We need the cover that closes a small servo's case from below and holds its circuit board in place. Measure in mm from the centre of the seam, z up. The case above is 40.8 x 20.4 outside at the seam. Its rebate is 39.1 x 18.7 and 0.9 deep, with a rounded screw post in each corner that reaches 2.1 inward past its screw. Four 2 mm screws on 36.2 x 15.8 come from below; their heads are 3.8 across and 1.66 high and must not stand out. A Ø17 motor at x = -6.95 and some loose wires reach down to z = -1.8. The board's underside is at z = 0.9 and its long edges at y = ±8.8. It must be pressed up at x = 2, outside 1.3 mm pegs at y = ±7.1. A rubber grommet, neck 6 x 3.2 and 1.6 long between its flanges, sits in the +x end, centred on the seam, and needs squeezing. Stay above z = -3.5. Dry, dusty use; 20,000 a year.

The cover is a shallow tray, 3 mm deep, moulded in PA6-GF30 with 0.5° draft outside so that it leaves the cavity cleanly. The room, the lip and the ribs have 0.5° too: the nylon shrinks onto the core there, and straight faces up to 3.15 mm high would drag on it. This takes at most 0.03 mm a side. The 0.9 mm floor leaves 0.3 mm under the motor. The walls are 1.6 mm thick, which makes the room 17.2 mm wide at the floor, where it is narrowest: just enough for the 17 mm motor.

A lip 0.8 mm high enters the case's rebate with 0.1 mm play and makes dust turn a corner. It stops at the grommet.

Each corner is stepped 1.8 mm up from the underside, so the 1.66 mm screw heads stay within the outline. That leaves 1.2 mm of plastic under each head.

Two ribs, 0.9 mm thick, rise at x = 2 to 0.15 mm past the board's underside, so they press it up. They start at y = ±8, clear of the pegs. If they only touched it, a board 0.08 mm thinner than its nominal 0.8 mm would lie loose; now even that one is squeezed by 0.07 mm. The cover's long sides bow to give the room, by 0.15 mm or by 0.23 mm for a board as much too thick, and the lip still covers the seam. The grommet's opening is 5.7 x 2.8 mm over both halves, smaller than the neck, so closing the case grips it.

CAD program (FreeCAD, mm):

```python
"""Bottom cover. A tray whose lip enters the middle case, the one above it, and shuts the board in; z = 0 is its underside, and the seam is at z = 3"""

import FreeCAD as App
import Part
from FreeCAD import Vector
from math import radians, sqrt, tan

CASE_L, CASE_W, CORNER_R, SHOULDER_R = 41, 20.6, 1, 0.4
SEAM_Z = 3
DECK_Z = 15.5
MIDDLE_WALL = 1.2
COVER_WALL = 1.7
FLOOR = 0.9
RIB = 0.9
DRAFT = 0.5
SEAM_BREAK = 0.15
BREAK = 0.1
LIP_H = 0.8
REBATE = 0.25
LIP_PLAY = 0.1
SCREW_DX, SCREW_DY, POST_R = 36.2, 15.8, 2.1  # corner posts
SCREW_HOLE = 2.2
SCREW_SEAT_Z = 1.8
BOARD_W = 17.6
LEDGE_XS = (2, 14)
LEDGE_Y = 8
BOARD_Z = SEAM_Z + LIP_H + LIP_PLAY
BOARD_SQUEEZE = 0.15  # the ribs stand this far past the board's underside, as a thin board lacks 0.08
NECK_R = 0.8
EXIT_W, EXIT_H = 5.7, 2.8  # smaller than the grommet's neck, which the closed case squeezes
FLANGE_T = 0.9
GROMMET_X = CASE_L / 2 - COVER_WALL
QUADRANTS = ((1, 1), (-1, 1), (-1, -1), (1, -1))


def lean(height):
    """What the draft takes off one side over this height."""
    return height * tan(radians(DRAFT))


def edges_at(shape, z):
    """The edges that lie at this height."""
    return [e for e in shape.Edges if abs(e.CenterOfMass.z - z) < 1e-4]


def four_corners(corner, z):
    """A closed outline from the (x, y) points of its +x +y corner, the middle three of which make an arc."""
    corners = []
    for sx, sy in QUADRANTS:
        points = [Vector(sx * x, sy * y, z) for x, y in corner]
        if sx * sy < 0:
            points.reverse()
        corners.append(points)
    mid = len(corner) // 2
    edges = []
    for points, following in zip(corners, corners[1:] + corners[:1]):
        head = points[:mid]
        tail = points[mid + 1:] + [following[0]]
        edges += [Part.makeLine(a, b) for a, b in zip(head, head[1:])]
        edges.append(Part.Arc(*points[mid - 1:mid + 2]).toShape())
        edges += [Part.makeLine(a, b) for a, b in zip(tail, tail[1:])]
    return Part.Wire(edges)


def rounded_outline(z, length, width, radius):
    """A rectangle with rounded corners, centred on the z axis."""
    x, y = length / 2 - radius, width / 2 - radius
    m = radius * sqrt(0.5)
    return four_corners([(x + radius, y), (x + m, y + m), (x, y + radius)], z)


def seat(diameter, depth, lead_in=BREAK):
    """A flat-bottomed hole down from z = 0, with a chamfer at its mouth."""
    axis = Vector(0, 0, -1)
    hole = Part.makeCylinder(diameter / 2, depth, Vector(0, 0, 0), axis)
    mouth = Part.makeCone(diameter / 2 + lead_in, diameter / 2, lead_in, Vector(0, 0, 0), axis)
    return hole.fuse(mouth).removeSplitter()


def room_outline(z, inset, post_r):
    """The inside of a case section: its outline less a wall, with a screw post filling each corner."""
    x, y = CASE_L / 2 - inset, CASE_W / 2 - inset
    cx, cy = SCREW_DX / 2, SCREW_DY / 2
    m = post_r * sqrt(0.5)
    return four_corners([(x, cy - post_r), (cx, cy - post_r), (cx - m, cy - m), (cx - post_r, cy), (cx - post_r, y)], z)


def drafted(z, height, inset, post_r, side):
    """A loft between two such outlines: the draft makes the upper one smaller if side is 1, larger if it is -1."""
    change = side * lean(height)
    return Part.makeLoft([room_outline(z, inset, post_r), room_outline(z + height, inset + change, post_r + change)], True, True)


def corner_posts(radius, height):
    """Four rounded blocks that fill the corners, each reaching this far inward past its screw."""
    size = 4 * radius
    block = Part.makeBox(size, size, height, Vector(-size / 2, -size / 2, 0))
    block = block.makeFillet(radius, edges_at(block, height / 2))
    return [block.translated(Vector(sx * (SCREW_DX / 2 + radius), sy * (SCREW_DY / 2 + radius), 0)) for sx, sy in QUADRANTS]


def grommet_notch():
    """The opening for the lead, half in the middle case and half in the cover."""
    length = 2 * FLANGE_T + COVER_WALL
    x = GROMMET_X - FLANGE_T
    notch = Part.makeBox(length, EXIT_W, EXIT_H, Vector(x, -EXIT_W / 2, SEAM_Z - EXIT_H / 2))
    return notch.makeFillet(NECK_R, [e for e in notch.Edges if abs(e.CenterOfMass.x - x - length / 2) < 1e-4 and e.BoundBox.XLength > length / 2 and e.BoundBox.YLength < 0.1 and e.BoundBox.ZLength < 0.1])


def rib_outline(z, side, growth=0):
    """The section of one board rib, on the +y or -y side."""
    x1, x2 = LEDGE_XS[0] - RIB / 2 - growth, LEDGE_XS[0] + RIB / 2 + growth
    y1, y2 = side * (LEDGE_Y - growth), side * (BOARD_W / 2 + growth)
    return Part.makePolygon([Vector(x1, y1, z), Vector(x2, y1, z), Vector(x2, y2, z), Vector(x1, y2, z), Vector(x1, y1, z)])


narrower = lean(DECK_Z - SEAM_Z)
foot = narrower + lean(SEAM_Z)
cover = Part.makeLoft([
    rounded_outline(0, CASE_L - 2 * foot, CASE_W - 2 * foot, CORNER_R - foot),
    rounded_outline(SEAM_Z, CASE_L - 2 * narrower, CASE_W - 2 * narrower, CORNER_R - narrower),
], True, True)
cover = cover.makeFillet(SHOULDER_R, edges_at(cover, 0))
cover = cover.makeChamfer(SEAM_BREAK, edges_at(cover, SEAM_Z))
lip = drafted(SEAM_Z, LIP_H, MIDDLE_WALL - REBATE + LIP_PLAY, POST_R + LIP_PLAY, 1)
cover = cover.fuse(lip).removeSplitter()

room = drafted(FLOOR, SEAM_Z + LIP_H - FLOOR, COVER_WALL, POST_R + RIB, -1)
room = room.makeFillet(2 * BREAK, edges_at(room, FLOOR))
cover = cover.cut(room)

# the corners are stepped for the screw heads
for post in corner_posts(POST_R, SCREW_SEAT_Z):
    cover = cover.cut(post)
for sx, sy in QUADRANTS:
    hole = seat(SCREW_HOLE, SEAM_Z - SCREW_SEAT_Z)
    hole.Placement = App.Placement(Vector(sx * SCREW_DX / 2, sy * SCREW_DY / 2, SCREW_SEAT_Z), App.Rotation(Vector(1, 0, 0), 180))
    cover = cover.cut(hole)

# ribs that press the board up against the case above
rib_top = BOARD_Z + BOARD_SQUEEZE
for side in (1, -1):
    rib = Part.makeLoft([rib_outline(FLOOR, side, lean(rib_top - FLOOR)), rib_outline(rib_top, side)], True, True)
    cover = cover.fuse(rib)
cover = cover.removeSplitter()

# notch for the grommet
cover = cover.cut(grommet_notch())
cover = cover.cut(Part.makeBox(2 * COVER_WALL, EXIT_W, LIP_H, Vector(GROMMET_X - COVER_WALL, -EXIT_W / 2, SEAM_Z)))

result = cover.removeSplitter()
Part.show(result)
```
